This disc carries seven sliding aperture holders on a laser drill's indexing wheel. Datum: axis and back face; station 1 at 0°.

- Hub from behind: 42 mm g6 boss, 9 mm long; four M4 screws at radius 26.5, from 0° every 90°; 3 mm dowel at 315°, same radius, 3 mm proud.
- Holders at 0° to 270°, every 45°, beam radius 54.5: 30.9 wide, reaching 19.5 inward and 14.5 outward, sliding ±2.5. Outer corners chamfered 2.5; inner ends taper to 25.5 wide over 6.5. Undersides at height 3.
- From each beam axis, 4 mm screw shoulders at (−11.5, −11.5) and (11.5, 11.5), x outward.
- Springs bear at radius 32, height 6; radial M2.5 setting screws at height 6, with outside nuts.
- Light passages 18 mm; open port at 315°, at least 25 mm.
- Home target: 7.9 mm spigot, 2 mm deep, radius 57.5, 202.5°, M3 screw.
- Swing under 180 mm; mass under 0.4 kg; torque 0.6 N m; 200 yearly.

The mass limit rules out steel: this shape weighs about 0.24 kg in aluminium and 0.70 kg in steel. I mill it from 9 mm plate, matching the hub's boss, and anodise it.

Each pocket is 31 mm wide, giving the holder 0.1 mm of side play before coating, and runs from radius 32 to 72. That leaves 3 mm beyond the holder at each end at mid travel, so the floor slots stop it first. They are 9 mm long: 5 mm of travel plus the 4 mm shoulder.

The floor is 3 mm thick. Outside each pocket, a 3 mm wall takes the M2.5 thread, and a flat at radius 75 seats the nut. The round parts are 156 mm across.

The open port is 31 mm. The dowel's slot is 3.03 mm wide but 4.5 mm long radially, so the dowel fixes the angle while the 42 mm bore fixes the centre. The home target gets an 8 mm seat in the back.

The model, in CadQuery:

```python
"""Disc."""

import math
import cadquery as cq

PLACES = 8
STEP = 360 / PLACES
BEAM_R = 54.5
APERTURES = (1.0, 1.2, 1.5, 2.1, 0.9, 4.5, 6.0)
STATIONS = len(APERTURES)
BEAM_D = 18  # passage behind each mask
TRIM = 2.5  # a holder's travel each way
EDGE = 0.3
LEAD_IN = 0.5
DISC_D = 156
FLAT_R = 75
DISC_T = 9
PORT_D = 31
PORT_ANGLE = STATIONS * STEP
POCKET_IN = 32
POCKET_OUT = 72
POCKET_W = 31
POCKET_CORNER = 3
FLOOR_T = 3
PUSH_H = (DISC_T - FLOOR_T) / 2  # springs and rim screw act half way up the pocket
DOG_R = 57.5
DOG_ANGLE = 4.5 * STEP
DOG_SEAT_D, DOG_SEAT_H = 8, 2
BOSS_D = 42  # H7/g6 in the disc
HUB_SCREW_R = 26.5
HUB_SCREWS = 4
DOWEL_D = 3
DOWEL_PLAY = 0.03
DOWEL_SLOT_L, DOWEL_SLOT_H = 4.5, 4
SCREW_XY = 11.5
LOCK_HOLES = ((-SCREW_XY, -SCREW_XY), (SCREW_XY, SCREW_XY))
M2_5, M3, M4 = 2.5, 3, 4
CLEAR = {M3: 3.4, M4: 4.5}
LOCK_SHOULDER_D = 4
SLOT_W = CLEAR[M4]
SLOT_L = 2 * TRIM + LOCK_SHOULDER_D  # the shoulders stop the slide at the slots' ends


def polar(radius, angle):
    return radius * math.cos(math.radians(angle)), radius * math.sin(math.radians(angle))


def circles(part, d):
    return part.edges("%CIRCLE").filter(lambda edge: abs(2 * edge.radius() - d) < 0.001)


def cut_stations(part, tool):
    """Cut the tool, drawn at angle 0, at every station."""
    for k in range(STATIONS):
        part = part.cut(tool.rotate((0, 0, 0), (0, 0, 1), k * STEP))
    return part


pocket_l, pocket_r = POCKET_OUT - POCKET_IN, (POCKET_OUT + POCKET_IN) / 2

disc = cq.Workplane().circle(DISC_D / 2).extrude(DISC_T)
flat = cq.Workplane(origin=(FLAT_R, 0, 0)).box(DISC_D, DISC_D, DISC_T, centered=(False, True, False))
disc = cut_stations(disc, flat)
disc = disc.cut(cq.Workplane(origin=(*polar(BEAM_R, PORT_ANGLE), 0)).circle(PORT_D / 2).extrude(DISC_T))
disc = disc.faces("|Z").edges().chamfer(EDGE)
disc = disc.cut(cq.Workplane().circle(BOSS_D / 2).extrude(DISC_T))
disc = circles(disc, BOSS_D).chamfer(LEAD_IN)

# Pockets, each with a lead-in; they run into each other round the central land
pocket = (
    cq.Workplane(origin=(pocket_r, 0, FLOOR_T))
    .box(pocket_l, POCKET_W, DISC_T, centered=(True, True, False))
    .edges("|Z")
    .fillet(POCKET_CORNER)
)
lead_in = (
    cq.Workplane(origin=(pocket_r, 0, DISC_T - EDGE))
    .box(pocket_l + 2 * EDGE, POCKET_W + 2 * EDGE, FLOOR_T, centered=(True, True, False))
    .edges("|Z")
    .fillet(POCKET_CORNER + EDGE)
    .faces("<Z")
    .edges()
    .chamfer(EDGE)
)
disc = cut_stations(disc, pocket)
disc = cut_stations(disc, lead_in)

# Beam passages and lock screw slots in the pockets' floors
passages = (
    cq.Workplane(origin=(BEAM_R, 0, 0))
    .circle(BEAM_D / 2)
    .pushPoints(LOCK_HOLES)
    .slot2D(SLOT_L, SLOT_W)
    .extrude(FLOOR_T)
)
disc = cut_stations(disc, passages)
disc = circles(disc.faces("<Z"), BEAM_D).chamfer(EDGE)
disc = disc.cut(
    cq.Workplane().polarArray(HUB_SCREW_R, 0, 360, HUB_SCREWS).circle(CLEAR[M4] / 2).extrude(DISC_T)
)

# The dowel's slot and the home dog's seat, in the back
dowel = cq.Vector(*polar(HUB_SCREW_R, PORT_ANGLE), 0)
disc = disc.cut(
    cq.Workplane(origin=dowel.toTuple())
    .slot2D(DOWEL_SLOT_L, DOWEL_D + DOWEL_PLAY, PORT_ANGLE)
    .extrude(DOWEL_SLOT_H)
)
disc = (
    disc.faces("<Z")
    .edges()
    .filter(lambda edge: (edge.Center() - dowel).Length < DOWEL_SLOT_L)
    .chamfer(EDGE)
)
dog = cq.Workplane(origin=(*polar(DOG_R, DOG_ANGLE), 0))
disc = disc.cut(dog.circle(CLEAR[M3] / 2).extrude(DISC_T))
dog_seat = cq.Workplane(origin=(*polar(DOG_R, DOG_ANGLE), 0)).circle(DOG_SEAT_D / 2).extrude(DOG_SEAT_H)
disc = disc.cut(dog_seat)
disc = circles(disc.faces("<Z"), DOG_SEAT_D).chamfer(EDGE)

# Threads for the rim screws
thread = (
    cq.Workplane("YZ", origin=((POCKET_OUT + FLAT_R) / 2, 0, FLOOR_T + PUSH_H))
    .circle(M2_5 / 2)
    .extrude((FLAT_R - POCKET_OUT + 1) / 2, both=True)
)
disc = cut_stations(disc, thread)

result = disc
```
